A cable chain travels in a 66 mm wide slot along the back of a machine's table, and left of the chain's trough that slot must be shut off below, so that lint and dropped things don't reach the electrics. Measured back from the slot's front edge, right from its left end and down from the table's top: a steel bar under the table runs along the slot at -19 to -4 mm, its underside 27 mm down; under that bar, at -10 to -8 mm, stand a prop from 150 to 710 mm, its top 29 mm down, and from 752 mm the trough's front side, its top 27 mm down; a frame rail's face stands 67 mm back; the trough's end wall begins at 749 mm, its top edge 56 mm down; and a carriage runs past below, up to 12 mm in front of the edge and 31.5 mm down. The yearly need is 200.

One strip of 2 mm DC01, laser-cut and bent once, closes the gap, together with a foam rubber strip behind it. It is welded under the steel bar and so comes off with that part of the table.

The strip is 78 mm wide, from 16 mm in front of the slot's edge to 62 mm behind it. In front it laps about 12 mm under the bar for the welds. Behind, 5 mm stays free to the frame rail, so it can be lowered in. Alone it misses the need: 4 mm of the slot lies open straight down along the whole strip, and lint and small screws fall through. So a self-adhesive foam rubber strip, 10 x 10 mm and 774 mm long, goes on the rail's face, from the strip's left end to the flap, with its top 28 mm down. The steel strip then laps 5 mm over it and squeezes it by 1 mm. It starts 20 mm left of the slot's end. Its underside is 29 mm down, on the prop and 2.5 mm above the carriage.

At the right end a flap turns down to 59 mm. It hangs inside the trough, 3.5 mm to the right of the 1.5 mm thick end wall, and overlaps the wall by 3 mm, without contact. What falls between the two so lands in the trough; with the flap outside the wall it would land in the cabinet. The flap's front corner is cut back by 10 mm, because the carriage would hit it there. 8 mm is enough for the carriage, but leaves the flap touching the trough's front side; 10 mm clears that by 2 mm.

The model, in build123d:

```python
"""Slot floor. X runs right and Y back from the machine's middle: the slot's left end is at X -870, its front edge at Y 530. Z 0 is the steel bar's underside, 27 mm under the table's top."""

from build123d import *

DECK = 2
BRACKET_T = 2
TUBE = 50
DECK_LIP_L = 1780
MID_Y = -30  # middle between the carriages' two rails
GAUGE = 1050
X_TRAY_X = (-118, 890)
SLOT_FLOOR_Y = (514, 592)
SLOT_FLOOR_DROP = 32
Z = Vector(0, 0, 1)
ADD, CUT = Mode.ADD, Mode.SUBTRACT
XY = Plane.XY
XZ = Plane.XZ
CENTRE = [(0, 0)]


def span(size):
    """A size is a pair of coordinates, or a width about 0."""
    return sorted(size) if isinstance(size, (tuple, list)) else (-size / 2, size / 2)


def pad(sketch, reach, plane, mode):
    """Extrudes a sketch between two coordinates on the axis square to its plane."""
    (start, end), way = span(reach), sum(plane.z_dir)
    extrude(plane.offset(start * way) * sketch.sketch, end - start, dir=plane.z_dir * way, mode=mode)


def block(u, v, reach, r=0, at=CENTRE, plane=XY, mode=ADD):
    (u0, u1), (v0, v1) = span(u), span(v)
    with BuildSketch() as sketch, Locations(*at), Locations(((u0 + u1) / 2, (v0 + v1) / 2)):
        RectangleRounded(u1 - u0, v1 - v0, r) if r else Rectangle(u1 - u0, v1 - v0)
    pad(sketch, reach, plane, mode)


def prism(outline, reach, plane=XY, mode=ADD):
    """Extrudes an outline; a third number rounds that corner."""
    with BuildSketch() as sketch:
        Polygon(*[corner[:2] for corner in outline], align=None)
        for u, v, *r in outline:
            if any(r):
                fillet(sketch.vertices().sort_by_distance((u, v, 0))[0], r[0])
    pad(sketch, reach, plane, mode)


def folded(path, t, reach, plane):
    """A bent sheet: the path runs along one face with the metal on its left. The inside radius is t, or a corner's third number."""
    points = [Vector(corner[:2]) for corner in path]
    ways = [(b - a).normalized() for a, b in zip(points, points[1:])]
    near, far = [], []
    for corner, p, a, b in zip(path, points, ways[:1] + ways, ways + ways[-1:]):
        turn, r, q = round(a.cross(b).Z, 3), (*corner, t)[2], p + Z.cross(a + b) * (t / (1 + a.dot(b)))
        near.append((p.X, p.Y, r + t * (turn > 0) if turn else 0))
        far.append((q.X, q.Y, r + t * (turn < 0) if turn else 0))
    prism(near + far[::-1], reach, plane)


end = X_TRAY_X[0] + 2 * DECK  # the flap hangs inside the trough
with BuildPart() as part:
    folded([(end, -SLOT_FLOOR_DROP), (end, 0), (-DECK_LIP_L / 2, 0)], DECK, SLOT_FLOOR_Y, XZ)  # a foam strip on the frame rail's face closes the 5 mm behind it
    block((end - 4 * DECK, end), (0, MID_Y + GAUGE / 2 + TUBE / 2 + 2 * BRACKET_T), (-SLOT_FLOOR_DROP, 0), mode=CUT)  # the flap clears the trough's front side, and the carriage passes beside it

result = part.part
```
